In a toy robot's arm, one piece joins the upper arm to the forearm and forms the elbow. A child bends it by hand from straight to 70°, and it must stay put. The datum is the elbow axis.

- Forearm: two cheeks 17.6 mm apart, each 1.8 mm thick with a 6.2 mm hole on the axis. A rubber ring, 6 mm bore and 1 mm section, goes inside each cheek and needs squeezing to 0.8 mm. The shell's top, about 4 mm above the axis, is open between the cheeks from 9 mm in front of the axis to 14.4 mm behind it. The rear edge of this opening stops the link when the arm is straight.
- Upper arm: a T-shaped slot in two 1.2 mm ABS ribs, 16.4 mm wide along the axis and centred 10 mm behind it. The neck opening is 14.1 mm front to back. The head space is 18.2 mm front to back, from 14.05 to 17.95 mm above the axis.
- Both arm pieces are split shells that close round this one.
- 70 N pull on the hand; drops from 850 mm.
- 200,000 a year, fitting either arm.

Both neighbours close round this piece, so it can be a single moulding with no screws. Acetal turns smoothly in the forearm's holes and is tough enough for drops.

The body is 16 mm wide, which leaves exactly 0.8 mm at each cheek for the rings. Their squeeze gives the holding friction, so the pegs can run free: 6 mm across and 3 mm long in 6.2 mm holes. The barrel round the axis is 11 mm across.

From there the link runs back and up to a 14 mm neck and an 18 × 3.6 mm head. The head overhangs the neck by 2 mm front and back. The two ribs bear on about 5 mm² of that at the front and as much at the back. A 70 N pull acts at the elbow axis, 2 mm ahead of the front bearing, so the front takes it all, and the head's back edge pushes up against the slot with another 9 N. That makes 79 N on 5 mm², or 16 MPa. ABS yields at about 40 MPa, so the ribs hold.

Pockets from both sides leave a 1.6 mm middle web and mostly walls of similar thickness, and the pegs are cored too. The barrel is still 3.8 mm thick in front and about 4.7 mm at its lower back, and the head's edges are 3.6 mm. These cool last. The plastic must enter at the barrel and the moulding pressure be held until the barrel sets, or it sinks and forms voids. The thinner walls set first and cut the head off from this pressure, so its edges may still get small voids. The 79 N shears the front edge over 16 × 3.6 mm, which is only 1.4 MPa, so it holds even then. It is symmetrical about its middle and fits either arm.

The pockets stop short of the rings' seats. At the end faces their edges stay at least 4.2 mm from the axis, while the rings reach 4 mm, so each ring is squeezed all the way round. This leaves 2.5 to 2.7 mm of plastic between the pockets and the pegs' cores. Walls half as thick would cool sooner, but the edges would then come within 3.1 mm of the axis, about a quarter of each ring wouldn't be squeezed and that share of the friction would be lost.

The part in FreeCAD (millimetres):

```python
"""Elbow link."""

import math
import FreeCAD as App
import Part
from FreeCAD import Vector

ELBOW = (89.5, -10, 192)
ELBOW_WIDTH, ELBOW_BARREL, ELBOW_PEG, TENON, TENON_HEAD = 16, 11, 6, 7, 14.2


def grown(points, by):
    """A polygon with its sides moved out."""
    p = [Vector(q[0], q[1], 0) for q in points]
    turn = math.copysign(1, sum(a.cross(b).z for a, b in zip(p, p[1:] + p[:1])))
    out = []
    for a, b in zip(p, p[1:] + p[:1]):
        d = b - a
        out.append(Vector(d.y * turn / d.Length, -d.x * turn / d.Length, 0))
    moved = []
    for c, m, n, q in zip(p, out[-1:] + out, out, points):
        s = c + (m + n) * (by / (1 + m.dot(n)))
        moved.append((s.x, s.y, *q[2:]))
    return moved


def profile(points, z, r=0):
    """A polygon as a wire at height z, its corners rounded by r, or by a corner's own third number."""
    p = [Vector(q[0], q[1], z) for q in points]
    corners = []
    for i, q in enumerate(points):
        radius = (*q, r)[2]
        if not radius:
            corners.append((p[i], None, p[i]))
            continue
        u = (p[i - 1] - p[i]).normalize()
        v = (p[(i + 1) % len(p)] - p[i]).normalize()
        angle = u.getAngle(v) / 2
        setback = radius / math.tan(angle)
        middle = (u + v).normalize() * (radius / math.sin(angle) - radius)
        corners.append((p[i] + u * setback, p[i] + middle, p[i] + v * setback))
    edges = []
    for (start, middle, end), following in zip(corners, corners[1:] + corners[:1]):
        if middle is not None:
            edges.append(Part.Arc(start, middle, end).toShape())
        edges.append(Part.LineSegment(end, following[0]).toShape())
    return Part.Wire(edges)


def prism(points, v0, v1, lean=0, r=0):
    """A polygon drawn from v0 to v1 along Z; its sides lean out by so many degrees."""
    first = profile(points, v0, r)
    last = profile(grown(points, abs(v1 - v0) * math.tan(math.radians(lean))), v1, r)
    return Part.makeLoft([first, last], True, True)


def elbow_profile():
    """The elbow link from the side, as (height, forward) from the elbow's axis."""
    back = ELBOW[1]
    return [(-ELBOW_BARREL / 2, ELBOW_BARREL / 2, 5), (4.6, ELBOW_BARREL / 2, 4.5), (6.8, back + TENON), (TENON_HEAD, back + TENON), (TENON_HEAD, back + TENON + 2), (TENON_HEAD + 3.6, back + TENON + 2),
            (TENON_HEAD + 3.6, back - TENON - 2), (TENON_HEAD, back - TENON - 2), (TENON_HEAD, back - TENON), (7, back - TENON, 2), (-ELBOW_BARREL / 2, -4, 4)]


half = ELBOW_WIDTH / 2
front, back = ELBOW[1] + TENON - 1.6, ELBOW[1] - TENON + 1.6
# At the end faces the pocket stays 4.2 from the axis, clear of the friction rings' seats
pocket = [(4.5, -1.7), (5.4, front), (TENON_HEAD + 2.2, front), (TENON_HEAD + 2.2, back), (7.6, back), (-2.8, -4.4), (1.8, -4.4)]

# One side of the link, with its peg, pocket and tapered bore
peg = Part.makeCylinder(ELBOW_PEG / 2, 2.6, Vector(0, 0, half))
peg = peg.fuse(Part.makeCone(ELBOW_PEG / 2, ELBOW_PEG / 2 - 0.4, 0.4, Vector(0, 0, half + 2.6)))
depth = half + 3 - 0.8
bore = Part.makeCone(3.4 / 2, 3.4 / 2 + depth * math.tan(math.radians(0.8)), depth, Vector(0, 0, 0.8))
side = prism(elbow_profile(), 0, half, -0.6).fuse(peg)
side = side.cut(prism(pocket, 0.8, half, 1, 0.7)).cut(bore)

link = side.fuse(side.mirror(Vector(0, 0, 0), Vector(0, 0, 1)))

result = link
Part.show(result)
```
